- Job: stop an adjusting screw from coming out of its block, while a key can still turn it.
- Screw: M12 socket head, 18 mm across, with a 10 mm hexagon socket. Its head's top stands 12.5 mm above the block's face.
- Fixing points: two M5 threads in the block, 24 mm either side of the screw's axis, each with a 13 mm high spacer of 10 mm diameter.
- Load: the screw's own 124 g, and about 2 kN when someone turns it past its end position with 5 N m, the torque that winding against the working pull of 4 kN takes. The working pull goes the other way, into a bearing.
- Place: outdoors on a ship's side, in salt spray.
- Quantity: 24 a year.

A flat plate is enough. I laser-cut it from 6 mm stainless 316, which needs no coating against salt.

Turned past its end position, the screw presses on the plate with 2 kN. Each fixing screw takes 1 kN, 15 mm from the head's edge. In a 3 mm plate, the 17 by 3 mm of metal beside the central hole would see about 590 MPa. 316 yields at about 205 MPa, so that plate would bend. At 6 mm the stress is about 150 MPa, and M5 x 25 screws still reach 6 mm into the block.

One central hole does both jobs. At 13 mm it passes the 10 mm key, whose corners measure 11.5 mm, and it holds back the 18 mm head.

On its 13 mm spacers the plate lies 0.5 mm above the head. The screw turns freely, and touching the plate tells the user to stop.

The outline is a slot shape, 66 by 30 mm, with no corners to catch a hand. It leaves 6 mm of metal beyond each 5.5 mm screw hole.

The model, in build123d:

```python
"""Gap keeper. z = 0 is its underside, 13 mm above the block's face; the adjusting screw's axis is the z axis."""

from build123d import *

CLEAR = {3: 3.4, 4: 4.5, 5: 5.5, 6: 6.6, 8: 9, 10: 11, 12: 13.5, 16: 17.5}  # ISO 273 medium
KEY_HOLE = 13
KEEPER_T = 6  # 3 would bend under the screw's 2 kN
KEEPER_SCREW_Y = 24
DOWN = (Align.CENTER, Align.CENTER, Align.MAX)
CUT = Mode.SUBTRACT


def level(points, z):
    """Places at (x, y) points on one height."""
    return [Pos(x, y, z) for x, y in points]


def drilled(places, d, depth):
    with Locations(*places):
        Cylinder(d / 2, depth, align=DOWN, mode=CUT)


with BuildPart() as keeper:
    with BuildSketch():
        SlotCenterToCenter(2 * KEEPER_SCREW_Y - 12, 30, rotation=90)
    extrude(amount=KEEPER_T)
    Hole(KEY_HOLE / 2)  # lets the key through, and holds the head
    drilled(level([(0, -KEEPER_SCREW_Y), (0, KEEPER_SCREW_Y)], KEEPER_T), CLEAR[5], KEEPER_T)

result = keeper.part
```
